In the base of a welding robot, cables rise through a fixed steel tube of 75.1 mm bore and 110 mm length, and this part keeps them off the tube's steel edges. One 35 mm welding bundle, two 14 mm cables and one 10 mm cable pass through together; they twist up to 170° each way and rub on whatever surrounds them, so at least 70 mm of clear bore must remain. The air is warm and dusty, the part carries no load beyond the cables' side pressure, nothing may turn with the cables, and 2,000 are needed a year.

The cables need a smooth plastic surface that also shields both rims of the steel tube. Standing still in the tube, the part carries nothing, so a length of PVC pipe is enough, sawn to size and then rounded at the inner edge of each end.

The outside is 75 mm, which leaves 0.1 mm in the 75.1 mm bore for glue; stock pipe can be 0.3 mm over size, so it must be picked to fit. A wall of 1.8 mm leaves 71.4 mm clear, over the 70 mm asked for. The length is 116 mm against the tube's 110, so 3 mm stands out at each end and a cable leaning over the rim touches plastic instead of steel. A sharp sawn edge would scrape the cables as they twist, so both inner edges are deburred and rounded to a radius of 1 mm, which the 1.8 mm wall allows. A flange at each end would guard the rims further, but then the part could not be pushed through the tube in one piece.

The part in build123d (millimetres):

```python
"""J1 liner, about z. z = 0 is the underside of the robot's base; the steel tube reaches from z = 190 to 300."""

from dataclasses import dataclass
from build123d import *

LEAD_IN = 0.5  # usual chamfer of a turned shape; this part sets it to 0
SIDE = Location(Plane.XZ)  # z to the robot's right, y up


def steps(start, *lengths):
    """Points (d, z) of a stepped contour: from start, each diameter up to its station."""
    stations = [start, *(z for _, z in lengths)]
    return [point for (d, z), before in zip(lengths, stations) for point in ((d, before), (d, z))]


@dataclass
class Round:
    """A turned shape: its outer and inner contour as points (d, z), z rising."""
    outside: list
    inside: list = None
    edge: float = LEAD_IN

    def outline(self):
        """The half section (r, z), its outer corners chamfered."""
        inside = self.inside or [(0, self.outside[0][1]), (0, self.outside[-1][1])]
        ring, out = [Vector(d / 2, z) for d, z in self.outside + inside[::-1]], []
        for a, b, c in zip(ring[-1:] + ring, ring, ring[1:] + ring[:1]):
            u, v = (b - a).normalized(), (c - b).normalized()
            size = min(self.edge, 0.3 * (b - a).length, 0.3 * (c - b).length)
            out += [b - u * size, b + v * size] if b.X > 0 and u.cross(v).Z > 0.99 and size > 0.1 else [b]
        return [(round(p.X, 3), round(p.Y, 3)) for p in out]


J1_LINER = Round(steps(187, (75, 303)), steps(187, (71.4, 303)), 0)  # keeps the cables off the tube's edges
RIM_RADIUS = 1  # on both inner edges, over which the cables twist


def turn(outline, at=Location(), mode=Mode.ADD):
    """Revolves a half section of points (r, z) about z of that place."""
    with BuildSketch(Plane(at * SIDE)) as half:
        with BuildLine():
            Polyline(*outline, close=True)
        make_face()
    revolve(half.sketch, Axis(at.position, Plane(at).z_dir), mode=mode)


shape = J1_LINER

with BuildPart() as piece:
    turn(shape.outline())
    fillet(piece.edges().filter_by(GeomType.CIRCLE).group_by(SortBy.RADIUS)[0], RIM_RADIUS)

result = piece.part
```
